Every leg of the robot has two parallel rods from hip to knee. Each rod is an aluminium tube, 6.35 mm outside, and needs an end fitting at the knee: twelve a year.

The fitting holds a 6 mm pivot pin at right angles to the tube, on the tube's centre line. The pin is pressed in from one side and must not turn. The knee block swings on it against that side, 5 mm from the tube's axis.

As the leg stretches, the rods draw together until their centre lines are 11 mm apart. One rod's pivot then lies beside the other rod's end fitting. They must not touch.

The pin brings in up to 4 N m of bending in walking and 11 N m if the foot catches. The pivots at the two ends of a tube have to be parallel.

The stretched leg sets the width. The other rod has the same fitting, whose 9 mm shank takes 4.5 of the 11 mm, which leaves 6.5 mm from pivot to edge. I turn the end as a 16 mm ball, for metal along the rod, and mill it 12 mm wide. That clears the other rod by 0.5 mm; the full ball would strike it.

The material is 7075-T6. The eye is 10 mm thick, and the pin's seat is 9 mm deep. A caught foot presses there with 6 × 11,000/(6 × 9²) = 136 MPa. A 2 mm hole through the floor lets the air out, so the pin goes right home.

The shank is 9 mm thick and has a socket 16 mm deep, 6.5 mm in diameter, which leaves room for epoxy round the tube. In walking the tube presses on it with only about 15 MPa. A 2 mm cross hole parallel to the pivot takes a spring pin, which sets the eye's angle while the epoxy cures.

The model, in build123d:

```python
"""Knee eye."""

import math
from collections import namedtuple
from build123d import *

Y = Vector(0, 1, 0)
THREAD_PITCH = {2: 0.4, 3: 0.5, 4: 0.7, 5: 0.8, 6: 1.0}
DRILL_POINT = 118
REAM_STOCK, REAM_ROOM = 0.2, 0.6  # on the diameter; under the reamer's end
SOCKET_D = 6.5
Eye = namedtuple("Eye", "ball shank thick wide")
LEG_EYE = Eye(16, 9, 10, 12)
EYE_T = LEG_EYE.thick
EYE_L = 22
SOCKET_L = 16
TUBE_PIN_D = 2
TUBE_PIN_Z = 4
PIVOT_D = 6
SEAT_LEAD = 0.3
PIN_SEAT = 9
VENT_D = 2
Bore = namedtuple("Bore", "kind d depth at along lead")


def holes(kind, d, depth, along, *places, lead=0.0):
    """Like holes. kind: drill, flat (a flat bottom), bore (a fitted seat with a shoulder), ream, tap, or sink (a lead-in alone).
    depth is that of the full diameter or thread."""
    return [Bore(kind, d, depth, Vector(spot), along, lead) for spot in places]


def pilot(bore):
    """Diameter and depth of the drill that goes first."""
    if bore.kind == "tap":
        return bore.d - THREAD_PITCH[bore.d], bore.depth + 2 * THREAD_PITCH[bore.d]
    if bore.kind == "ream":
        return round(bore.d - REAM_STOCK, 1), bore.depth + REAM_ROOM
    return bore.d, bore.depth


def drill(bores):
    """Cuts holes into the piece that is being built, each with its lead-in and its drill's point."""
    for bore in bores:
        (core, deep), r = pilot(bore), bore.d / 2
        point = 0 if bore.kind in ("flat", "bore", "sink") else core / 2 / math.tan(math.radians(DRILL_POINT / 2))
        corners = [(0, -0.2), (r + bore.lead, -0.2), (r + bore.lead, 0), (r, bore.lead), (r, bore.depth), (core / 2, bore.depth), (core / 2, deep),
                   (0, deep + point)]
        outline = Wire.make_polygon([(x, 0, z) for x, z in dict.fromkeys(corners)])
        add(Plane(bore.at, z_dir=bore.along) * Solid.revolve(Face(outline), 360, Axis.Z), mode=Mode.SUBTRACT)


def pin_seat(depth, along, place, vent_at=None, vent_way=None):
    """A pivot pin is pressed to the floor of its seat. The air leaves by a hole in that floor, or by one from the side."""
    vent = holes("drill", VENT_D, depth + 1.3, along, place)
    if vent_way:
        vent = holes("drill", VENT_D, vent_at, vent_way, Vector(place) + along * (depth - VENT_D) - vent_way * vent_at)
    return [*vent, *holes("bore", PIVOT_D, depth, along, place, lead=SEAT_LEAD)]


def eye_section(size, stretch, length, socket, tail=0):
    """stretch and tail draw the ball out into a capsule; socket is the depth of the tube's seat."""
    ball, shank = size.ball / 2, size.shank / 2
    neck, end, seat = stretch + math.sqrt(ball**2 - shank**2), stretch + length, SOCKET_D / 2
    mouth = [(seat + 0.3, end), (seat, end - 0.3), (seat, end - socket), (0, end - socket)] if socket else [(0, end)]
    with BuildSketch(Plane.XZ) as section:
        with BuildLine():
            RadiusArc((0, -tail - ball), (ball, -tail), -ball)
            if stretch:
                Line((ball, -tail), (ball, stretch))
            RadiusArc((ball, stretch), (shank, neck), -ball)
            Polyline((shank, neck), (shank, end - 0.3), (shank - 0.3, end), *mouth, (0, -tail - ball))
        make_face()
    return section.sketch


def tube_pin_hole(stretch=0):
    """Parallel to the pivot, so that the pins at a tube's two ends clock its eyes to each other."""
    return holes("drill", TUBE_PIN_D, LEG_EYE.shank + 0.5, -Y, (0, LEG_EYE.shank / 2, stretch + EYE_L - SOCKET_L + TUBE_PIN_Z))


KNEE_EYE_HOLES = pin_seat(PIN_SEAT, -Y, (0, EYE_T / 2, 0)) + tube_pin_hole()
size = LEG_EYE
section = eye_section(LEG_EYE, 0, EYE_L, SOCKET_L)
bores = KNEE_EYE_HOLES

with BuildPart() as part:
    revolve(section, Axis.Z)
    Box(size.wide, size.thick, 10 * size.ball, mode=Mode.INTERSECT)
    drill(bores)

result = part.part
```
